The left hip drive of a walking exoskeleton swings the thigh through this crank. Datum: hip axis, x forward, y outward, z up the thigh (mm).

- Shaft: 20 mm, pressed along y; its 24 mm collar fills y=10 to 12.5. Bearing rings sit at y=±12.5.
- Rods: inner faces y=±12.7; their pin runs in a 14×15 mm needle cup at (x,z) = (−44.0,9.4).
- Thigh strut: 20 mm, top at z=−65, turning in two 23 mm bushes 15 long, the lower one flanged 1.5 mm. The strut's bracket starts at z=−130.
- Strut fixings: 8×40 lock pin across y at z=−97; M6 keeper from behind, z=−71; 5 mm stop pin from below, x=−18.
- M4 screws: finger guard behind, z=−27 and −41; cable guide ahead, z=−100.
- Loads: 4.3 kN from the rods, 100 N m about y, 35 N m about the strut.
- 80 a year.

One piece of milled 7075 holds both the drive's lever and the strut's bearing, so no joint lies between them.

The arm is 23 mm thick and leaves 1.2 mm to each rod. It is 22 mm wide round the needle cup. At the hub's edge, 2.2 kN × 27 mm bends it with only about 32 MPa.

On the inboard side a round shoulder stands out to y=−12.5 and meets the bearing ring. On the outboard side the shaft's collar seats in a shallow recess.

Below, a 44 × 40 mm housing runs from z=−56 to −128.5, where the lower bush's flange just fills the gap to the bracket. The bush centres are 38.5 mm apart, so 100 N m loads each with 2.6 kN, or 8.7 MPa. The 40 mm width suits the lock pin.

A pocket on the wearer's side leaves a 4 mm wall, and four blind holes beside the strut's bore remove more weight.

The part in build123d (millimetres):

```python
"""Hip crank L."""

import math
from collections import namedtuple
from functools import cache
from build123d import *

X, Y, Z = Vector(1, 0, 0), Vector(0, 1, 0), Vector(0, 0, 1)
LEAN = 13  # of the backpack; the hip drives stand upright
HIP_RANGE = (-20, 135)
Drive = namedtuple("Drive", "screw top rod start foot spine rail shaft cap skirt ring side_screws dowels sensor_lead outer")
HIP = Drive(74, 160, 110, 45, -175.5, -189, 165, 55, 91, 12, 68, (-32, -80, -135, -180), (-52, -167), 25, 1)
BOSS_FACE = 12.5
PIVOT_D = 20
CRANK_R, CRANK_HALF, CRANK_EYE, CRANK_HUB, CRANK_POCKET = 45, 11.5, 11, 18, 19
TIGHT = 0.03
SHAFT_SEAT = PIVOT_D - TIGHT
NEEDLE_SEAT = 14 - TIGHT
SHAFT_COLLAR = 2.5
NEEDLE_W = 15
DRUM_SCREW_Z = (-27, -41)
SWIVEL_TOP, SWIVEL_END, SWIVEL_X, SWIVEL_Y = -56, -128.5, 22, 20  # rotation housing under the hip
STRUT_TOP = -65
KEEPER_Z = -71
LOCK_Z = -97
STOP_PIN_R = 18
GUIDE_Z = -100
STOP_PIN_SEAT = 4.99  # for a 5 m6 pin
LOCK_PIN_D = 8
sin, cos = (lambda a: math.sin(math.radians(a))), (lambda a: math.cos(math.radians(a)))
HIP_PIN = HIP.start - HIP_RANGE[0] + LEAN  # crank pins, from straight up along their links


def turned(point, angle):
    """A point of a side view, turned from +z toward +x; a corner radius is kept."""
    x, z, *radius = point
    return (x * cos(angle) + z * sin(angle), z * cos(angle) - x * sin(angle), *radius)


def at(point, normal=Z, x_dir=None):
    """A place whose z points along normal."""
    normal = Vector(normal)
    return Plane(Vector(point), x_dir or (Y if abs(normal.X) > 0.99 else X if abs(normal.X) < 1e-6 else Z), normal).location


def on_side(y, points):
    """Places on a side face, looking away from the middle plane."""
    return [at((x, y, z), Y * math.copysign(1, y)) for x, z in points]


def grid(width, height):
    return [(u * width / 2, v * height / 2) for u in (-1, 1) for v in (-1, 1)]


def corner(before, point, after, radius):
    """Start, middle and end of the arc that rounds a corner."""
    a, b = (before - point).normalized(), (after - point).normalized()
    half = math.acos(a.dot(b)) / 2
    reach = radius / math.tan(half)
    return point + a * reach, point + (a + b).normalized() * (radius / math.sin(half) - radius), point + b * reach


def outline(points):
    """A face from corners (x, y) or (x, y, radius)."""
    spots = [Vector(*p[:2]) for p in points]
    arcs = [corner(spots[k - 1], s, spots[(k + 1) % len(spots)], p[2]) if p[2:] and p[2] else (s,) for k, (s, p) in enumerate(zip(spots, points))]
    edges = []
    for arc, following in zip(arcs, arcs[1:] + arcs[:1]):
        if len(arc) == 3:
            edges.append(Edge.make_three_point_arc(*arc))
        if (arc[-1] - following[0]).length > 1e-6:
            edges.append(Edge.make_line(arc[-1], following[0]))
    face = Face(Wire(edges))
    return face if face.normal_at().Z > 0 else -face


def both_sides(points):
    """Half an outline and its mirror image across x = 0."""
    return [*points, *[(-p[0], *p[1:]) for p in reversed(points)]]


def inside_corners(sketch):
    """The sharp corners of a sketch that a cutter has to leave round."""
    found = []
    for face in sketch.faces():
        for vertex in face.vertices():
            spot = Vector(vertex)
            ways = [e.tangent_at(t) * (1 - 2 * t) for e in face.edges() for t in (0, 1) if (e.position_at(t) - spot).length < 1e-5]
            if (between := ways[0] + ways[1]).length > 0.05 and not face.is_inside(spot + between.normalized() * 0.05):
                found.append(vertex)
    return found


def spun(profile):
    """A solid of revolution about z from corners (r, z) or (r, z, radius)."""
    return Solid.revolve(Plane.XZ * outline(profile), 360, Axis.Z)


def cut_holes(places, profile):
    tool = spun([(0, profile[0][1]), *profile])
    add([place * tool for place in places], mode=Mode.SUBTRACT)


def drilled(places, d, depth, lead=0.0, point=False):
    """Holes down from each place, with a 45 degree lead-in or countersink, and a flat end or the drill's point."""
    mouth = [(d / 2 + lead, 0), (d / 2, -lead)] if lead else [(d / 2, 0)]
    cut_holes(places, [*mouth, (d / 2, -depth), (0, -depth - 0.3 * d * point)])


def reamed(places, d, depth, lead=0.3):
    """Blind H7 holes that end in the smaller drill's point."""
    core = d / 2 - (0.1 if d <= 13 else 0.25)
    cut_holes(places, [(d / 2 + lead, 0), (d / 2, -lead), (d / 2, -depth), (core, -depth), (0, -depth - 0.6 * core)])


def crank_bores(pin):
    """The inner ring's shoulder, the seat of the shaft and its collar, and the shouldered one of the HK1015 needle bearing."""
    add(at((0, 0, 0), Y) * Solid.make_cylinder(12.5, BOSS_FACE))
    drilled(on_side(-CRANK_HALF, [(0, 0)]), 26, CRANK_HALF - BOSS_FACE + SHAFT_COLLAR)
    drilled(on_side(SHAFT_COLLAR - BOSS_FACE, [(0, 0)]), SHAFT_SEAT, 2 * BOSS_FACE, 0.5)
    drilled(on_side(CRANK_HALF, [pin]), NEEDLE_SEAT, CRANK_HALF + NEEDLE_W / 2, 0.5)
    drilled(on_side(CRANK_HALF, [pin]), 11, 2 * CRANK_HALF)


def drum_screws(x):
    return [at((x, 0, z), -X) for z in DRUM_SCREW_Z]


@cache
def make_hip_crank_r():
    """Crank, and below it the housing in which the thigh strut turns."""
    pin = turned((0, CRANK_R), -HIP_PIN)
    with BuildPart() as crank:
        with BuildSketch(Plane.XZ) as side:
            add(outline([turned(p, -HIP_PIN) for p in both_sides([(CRANK_EYE, 0), (CRANK_EYE, CRANK_R + CRANK_EYE, CRANK_EYE)])]))
            add(outline(both_sides([(CRANK_HUB, CRANK_HUB, CRANK_HUB), (CRANK_HUB, SWIVEL_TOP, 3.2), (CRANK_HUB + 3.2, SWIVEL_TOP), (CRANK_HUB + 3.2, SWIVEL_TOP - 5)])))
            fillet(inside_corners(side.sketch_local), 12)
        extrude(amount=CRANK_HALF, both=True)
        with BuildSketch(Plane.XY.offset(SWIVEL_END)):
            RectangleRounded(2 * SWIVEL_X, 2 * SWIVEL_Y, 12)
        extrude(amount=SWIVEL_TOP - SWIVEL_END)
        with BuildSketch(Plane.XZ.offset(-CRANK_HALF)):  # pocket toward the wearer
            with Locations((0, -33)):
                RectangleRounded(26, 32, 6.5)
        extrude(amount=CRANK_POCKET, mode=Mode.SUBTRACT)
        crank_bores(pin)
        reamed([at((0, 0, SWIVEL_END), -Z)], 23, STRUT_TOP - SWIVEL_END, 0.5)  # H7 for two 20 x 23 bushes
        reamed([at((-STOP_PIN_R, 0, SWIVEL_END), -Z)], STOP_PIN_SEAT, 10)
        drilled([at((x, y, SWIVEL_END), -Z) for x, y in grid(28, 24)], 8.5, 60, point=True)  # to lighten it
        drilled(on_side(-SWIVEL_Y, [(0, LOCK_Z)]), LOCK_PIN_D, 2 * SWIVEL_Y, 0.5)
        drilled([at((-SWIVEL_X, 0, KEEPER_Z), -X)], 6, SWIVEL_X)
        drilled([at((SWIVEL_X, 0, GUIDE_Z), X)], 4, SWIVEL_X)
        drilled(drum_screws(-CRANK_HUB), 4, CRANK_HUB)
    return crank.part


part = make_hip_crank_r()

with BuildPart() as left:
    add(mirror(part, Plane.XZ, mode=Mode.PRIVATE))

result = left.part
```
